- What it does: carries the air cylinder of a toggle clamp and passes its thrust into the clamp's frame.
- Datum: the cylinder's axis, which runs level above a steel base.
- Cylinder: threaded nose M30x1.5, 12.7 mm long; square cap of 75 mm that seats on the outer face.
- Base: its top is 89.5 mm below the axis, and it is 92 mm wide. The outer face is flush with its end.
- Two upright cheeks of wear steel (450 HB), 9.5 mm thick and 34 mm apart, stand on the base, reach 25 mm above the axis and end against the inner face.
- Thrust: 1,870 N along the axis, at 6 bar on a 63 mm piston.
- The piston rod passes between the cheeks.
- Workshop air, about 60 °C at most; 36 a year.

This is a flat plate with one threaded hole, cut by laser from mild steel that welds readily to the base, and with low-hydrogen filler to the hard cheeks.

The thickness is 12.7 mm, so the whole nose is in thread, about eight turns, and the cap still seats on the face. Strength is no problem. Even if the weld to the base worked alone, the bending stress would be 1,870 × 89.5 / (81 × 12.7² / 6) = 77 MPa. The cheeks, welded to the plate on both sides of the hole, bring it far lower.

The plate is 81 mm wide: 3 mm more than the cylinder's cap on each side, and 5.5 mm less than the base, which leaves a ledge for the weld. Its top is level with the cap, 37.5 mm above the axis. The hole is tapped M30x1.5, so the cylinder screws in without a flange or bolts.

CAD program (CadQuery, mm):

```python
"""Clamp end. The cylinder's axis is z, and its cap seats on z = 0; y points up from the base."""

import math
import cadquery as cq

T10 = 9.53
T13 = 12.7
BRACKET_FACE = -2
BASE_TOP = BRACKET_FACE + T10
ARM_PIVOT = (640, 53)
CRANK = (-25, 10)
LINK_L = 34
PAST_CENTRE = 0.7
KNEE = (ARM_PIVOT[0] + CRANK[0], ARM_PIVOT[1] + CRANK[1])
SLIDER = (KNEE[0] - PAST_CENTRE, KNEE[1] + math.sqrt(LINK_L**2 - PAST_CENTRE**2))
CYLINDER_NOSE = 30
CAP_W = 75

y0, y1 = BASE_TOP - SLIDER[1], CAP_W / 2

end = (
    cq.Workplane("XY")
    .moveTo(0, (y0 + y1) / 2)
    .rect(CAP_W + 6, y1 - y0)
    .moveTo(0, 0)
    .circle(CYLINDER_NOSE / 2)  # M30x1.5 for the cylinder's nose
    .extrude(-T13)
)

result = end
```
